At the bottom of a microscope's zoom lens, two glasses must be held on the axis in a mount that can be unscrewed. Zero is the lens body's lower face, about 46 mm across, with an M35 x 1 thread going up 9.5 mm to another part that must not be touched. Both glasses are 25 mm across. The lower one's lowest point is at -9 mm, on a face of 176 mm radius, and the upper one's highest point at 6.4 mm. A loose spacer sits between them, and a ring threaded M27 x 0.75, 2.5 mm high, holds them from above, starting at 6 mm. Light needs 23 mm clear. Tools and work move below, with the work at -107 mm, and anything that reaches down takes room from them. 3,000 a year.

Both glasses drop in from above onto one seat, so a single bore centres them: 25.1 mm, with a 23 mm opening below. The seat is placed so that the lower glass stays 1 mm inside the cell's end, safe when the lens is put down on a bench. That end is at -10 mm, no lower than it has to be.

Outside, a 38 mm collar, 10 mm high, gives fingers a hold and seats on the body. The M35 x 1 thread has a 2 mm relief behind it, so the collar pulls up square, and stops at 9 mm, 0.5 mm short of the part above. The M27 thread for the holding ring starts from the top and ends in its own relief. More than 3 mm of wall stays between the two threads.

It is turned from 6061, seat and bore in one chucking, and anodised black.

CAD program (FreeCAD, mm):

```python
"""Objective cell. The lens body's lower face, zero in the brief, is at z = -71 here; z points up."""

from math import sqrt
import FreeCAD as App
import Part
from FreeCAD import Vector

RELIEF = 2  # width of the groove behind a thread
BODY_LOW = -71
BODY_STEP = -61.5
CELL_D, CELL_LOW = 38, -81
CELL_THREAD = 35
CELL_TOP = BODY_STEP - 0.5
RETAINER_THREAD = 27
CELL_CLEAR = 23
OBJECTIVE_D, OBJECTIVE_BACK, OBJECTIVE_T = 25, 175.59, 6.6
FRONT_BACK, FRONT_T = 156.09, 7.8
OBJECTIVE_Z = CELL_LOW + 1
FRONT_Z = OBJECTIVE_Z + OBJECTIVE_T + 1


def sag(radius, d):
    return radius - sqrt(radius**2 - d**2 / 4)


RETAINER_Z = FRONT_Z + FRONT_T - sag(FRONT_BACK, CELL_CLEAR)

seat, bore, step = OBJECTIVE_Z + sag(OBJECTIVE_BACK, CELL_CLEAR), OBJECTIVE_D + 0.1, RETAINER_Z - RELIEF
relief_r = (CELL_THREAD - 1.5) / 2
groove_r = (RETAINER_THREAD + 0.4) / 2

# half section as (radius, z): up the outside, then down the bore
profile = [
    (CELL_CLEAR / 2 + 0.3, CELL_LOW),
    (CELL_D / 2 - 0.6, CELL_LOW),
    (CELL_D / 2, CELL_LOW + 0.6),
    (CELL_D / 2, BODY_LOW - 0.2),
    (CELL_D / 2 - 0.2, BODY_LOW),
    (relief_r, BODY_LOW),
    (relief_r, BODY_LOW + RELIEF),
    (CELL_THREAD / 2, BODY_LOW + RELIEF),
    (CELL_THREAD / 2, CELL_TOP - 0.7),
    (CELL_THREAD / 2 - 0.7, CELL_TOP),
    (RETAINER_THREAD / 2, CELL_TOP),
    (RETAINER_THREAD / 2, step + 1.5),
    (groove_r, step + 1.5),
    (groove_r, step),
    (bore / 2, step),
    (bore / 2, seat),
    (CELL_CLEAR / 2, seat),
    (CELL_CLEAR / 2, CELL_LOW + 0.3),
]
points = [Vector(r, 0, z) for r, z in profile]
section = Part.Face(Part.makePolygon(points + points[:1]))

result = section.revolve(Vector(0, 0, 0), Vector(0, 0, 1), 360)
Part.show(result)
```
